A window in a robot's forearm lets a fitter reach the screws of a cable clamp inside. It needs a removable cover.

Origin: on the flat milled face round the window; u across the arm, v along it toward the wrist.
- Window: 62 x 88 with round ends, its middle at (0, 2).
- Gasket: foam, in a rebate of 80 x 106 about the same middle, standing 1 mm proud.
- Threads: M5, 12 deep, at (0, -64), (-26, 57) and (26, 57).
- The flat face extends 51 to each side and 75 forward; backward it narrows to a rounded end.
- No load but the gasket's pressure and an occasional knock.
- Spray, oil mist, 5 to 45 °C; IP67.
- 400 a year.

Only a soft gasket presses on this cover, so plastic will do. Black acetal withstands oil and water, needs no paint and cannot rust at its screw holes. Cut by laser from 6 mm sheet, it needs no mould, which 400 a year would hardly repay.

The outline follows what lies beneath. It is 94 mm wide, 7 more than the rebate on each side. The forward end is nearly square, with 30 mm corners round two screws; the rear tapers to a rounded point round the third. Overall it is 148 long and stays on the milled face.

All three 5.5 mm holes lie outside the rebate, so no screw pierces the seal. The longest span between screws is 124 mm, and the 6 mm thickness is there to keep the sheet flat over it. Whether three screws press the foam evenly enough for IP67 has to be tested.

The model, in FreeCAD:

```python
"""Oval cover."""

import math

import FreeCAD as App
import Part
from FreeCAD import Vector

OVAL_SHEET = 6
OVAL = [(-47, 72, 30), (-47, -40, 30), (0, -84, 22), (47, -40, 30), (47, 72, 30)]


def outline(points):
    """The face within points (u, v, r), each with a corner radius."""
    arcs = []
    for k, (u, v, r) in enumerate(points):
        here = Vector(u, v, 0)
        back, on = ((Vector(p[0], p[1], 0) - here).normalize() for p in (points[k - 1], points[(k + 1) % len(points)]))
        half = back.getAngle(on) / 2
        cut = r / math.tan(half)
        middle = here + (back + on).normalize() * (r / math.sin(half) - r)
        arcs.append((here + back * cut, middle, here + on * cut))
    edges = []
    for a, b in zip(arcs, arcs[1:] + arcs[:1]):
        edges.append(Part.Arc(*a).toShape())
        edges.append(Part.LineSegment(a[2], b[0]).toShape())
    return Part.Face(Part.Wire(edges))


thickness = OVAL_SHEET
spots = [(0, -64), (-26, 57), (26, 57)]
d = 5.5

sheet = outline(OVAL).extrude(Vector(0, 0, thickness))
for x, y in spots:
    sheet = sheet.cut(Part.makeCylinder(d / 2, thickness + 2, Vector(x, y, -1)))

result = sheet
Part.show(result)
```
